This is the floor of a small ducted camera quadcopter. It carries the motors and everything above. Millimetres from the frame's centre, nose towards −y.
- Motors at (±60.3, ±47.1), each pulling 5 N up, with four M2 screws on a 9 or 12 circle and a 4 mm shaft end.
- M3 posts at (±13.7, −74.8), (±12.8, ±33) and (±12.2, 61).
- M2 posts 42.5 from each motor's axis, 120° either side of its line to the centre. They tie into a roof plate and take 50 N knocks.
- A guard of 79 bore round each motor, notched 6.5 wide towards the centre (4.5 deep) and both M2 posts (2 deep).
- Two boards with 20 × 20 M2 holes, 28.5 long, one behind the other about the centre.
- The camera's case, flat over 13, stops on the plate near y = −66 and −59.
- 2,000 a year.

Everything here lies in one plane, so the plate is drilled and routed in one piece from 2 mm FR4, which fits the guard's 2 mm notches and doesn't conduct under the boards.

Each motor sits on a hexagonal pad with three 6 mm spokes: the arm, and two out to the M2 posts. They pass the 6.5 mm notches with 0.25 mm a side. The arm alone would carry 5 N × 50.7 mm / 4 mm³ = 63 MPa. A 50 N knock down on an M2 post would give 50 × 72 / 4 = 900 MPa at the arm's root, over twice the strength of FR4. The roof plate has to take most of it, so this needs a test.

Radial slots, 2.2 mm wide, take both screw circles. The two board patterns lie 29 mm apart, which leaves 0.5 mm between boards. Windows lighten the middle; the front one is only 12 mm wide, so the camera's case still lands on both sides of it. Inner corners where spokes meet pad and body have 2.4 mm radii.

CAD program (CadQuery, mm):

```python
"""Bottom plate."""

from math import cos, radians, sin
import cadquery as cq

WHEELBASE = 153
ARM_ANGLE = 38
PLATE = 2
NOSE_POST = (13.7, -74.8)
MID_POST = (12.8, 33)
TAIL_POST = (12.2, 61)
RING_POST_R = 42.5  # from the rotor's axis
M3_CLEAR, M2_CLEAR = 3.2, 2.2
LOBE_R = 3
CORNER_R = 1.2
ARM_W = 6
SPOKES = (0, 120, 240)  # from the arm, which points at the frame's centre; all in one piece with the plate
PAD_R, PAD_CORNER = 11, 3
PAD_HOLE = 4.6
MOTOR_CIRCLES = (9, 12)  # M2 patterns of the 11 to 15 mm motor classes
MOTOR_TURN = 45  # the pattern stands askew to the arm
STACK = 20
BOARD, BOARD_GAP = (33, 28.5, 8.5), 0.5  # room for each: across, along, high with its grommets and nuts; an oblong board lies crosswise
STACK_Y = (BOARD[1] + BOARD_GAP) / 2
NOSE = [(0, -84.5, 5), (18.8, -77, 2.5), (16.5, -62, 10)]
BELLY = [(16.5, -26, 6), (21, -14, 6), (21, 14, 6), (16.5, 26, 6)]
TAIL = [(15.6, 63, 4), (12, 67.5, 4), (9.3, 83.5, 2)]
BAY_WINDOWS = [(-66, 12, 9), (-45, 18, 22), (-STACK_Y, 14, 16), (STACK_Y, 14, 16), (44, 18, 20)]  # y, wide, long
WINDOW_R = 4


def polar(r, angle):
    return r * cos(radians(angle)), r * sin(radians(angle))


def pair(x, y):
    return [(-x, y), (x, y)]


def place(r, angle, turn):
    """The location at a polar point, turned about z."""
    return cq.Location((*polar(r, angle), 0), (0, 0, 1), turn)


ROTORS = [place(WHEELBASE / 2, a, a + 180) for a in (-ARM_ANGLE, ARM_ANGLE, 180 - ARM_ANGLE, 180 + ARM_ANGLE)]
RING_POSTS = [(rotor * place(RING_POST_R, a, 0)).toTuple()[0][:2] for rotor in ROTORS for a in SPOKES[1:]]
MID_POSTS = pair(MID_POST[0], -MID_POST[1]) + pair(*MID_POST)
END_POSTS = pair(*NOSE_POST) + pair(*TAIL_POST)
POSTS = END_POSTS + MID_POSTS
STACK_POSTS = [p for y in (-STACK_Y, STACK_Y) for side in (-STACK / 2, STACK / 2) for p in pair(STACK / 2, y + side)]


def symmetric(half):
    """A plate from the corners (x, y, radius) of its +x half."""
    corners = half + [(-x, y, r) for x, y, r in reversed(half) if x]
    shape = cq.Workplane("XY").polyline([(x, y) for x, y, _ in corners]).close().extrude(PLATE)
    for x, y, r in corners:
        if r:
            shape = shape.edges(cq.selectors.NearestToPointSelector((x, y, PLATE / 2))).fillet(r)
    return shape


def sharp_corners(body):
    """The upright edges at which two faces don't run on smoothly."""
    solid = body.val()

    def sharp(edge):
        a, b = [face.normalAt(edge.Center()) for face in edge.ancestors(solid, "Face").Faces()]
        return a.cross(b).Length > 0.01

    return body.edges("|Z").filter(sharp)


small, large = MOTOR_CIRCLES
star = (
    cq.Workplane("XY")
    .polygon(6, 2 * PAD_R)
    .extrude(PLATE)
    .edges("|Z")
    .fillet(PAD_CORNER)
    .union(cq.Workplane("XY").rect(WHEELBASE / 2, ARM_W, centered=(False, True)).extrude(PLATE))
)
for angle in SPOKES[1:]:
    star = star.union(
        cq.Workplane("XY")
        .pushPoints([polar((RING_POST_R + LOBE_R) / 2, angle)])
        .slot2D(RING_POST_R + LOBE_R, ARM_W, angle)
        .extrude(PLATE)
    )

plate = symmetric(NOSE + BELLY + TAIL)
for rotor in ROTORS:
    plate = plate.union(star.val().moved(rotor))
plate = sharp_corners(plate).fillet(2 * CORNER_R)

for y, wide, long in BAY_WINDOWS:
    window = (
        cq.Workplane("XY")
        .box(wide, long, PLATE, centered=(True, True, False))
        .edges("|Z")
        .fillet(WINDOW_R)
        .translate((0, y, 0))
    )
    plate = plate.cut(window)

motor_slots = [
    rotor * place((small + large) / 4, a, a)
    for rotor in ROTORS
    for a in (MOTOR_TURN + quarter for quarter in (0, 90, 180, 270))
]
plate = (
    plate.faces(">Z")
    .workplane(origin=(0, 0, PLATE))
    .pushPoints(motor_slots)
    .slot2D((large - small) / 2 + M2_CLEAR, M2_CLEAR)
    .cutBlind(-PLATE)
    .pushPoints([rotor.toTuple()[0][:2] for rotor in ROTORS])
    .hole(PAD_HOLE)
    .pushPoints(POSTS)
    .hole(M3_CLEAR)
    .pushPoints(RING_POSTS)
    .hole(M2_CLEAR)
    .pushPoints(STACK_POSTS)
    .hole(M2_CLEAR)
)

result = plate
```
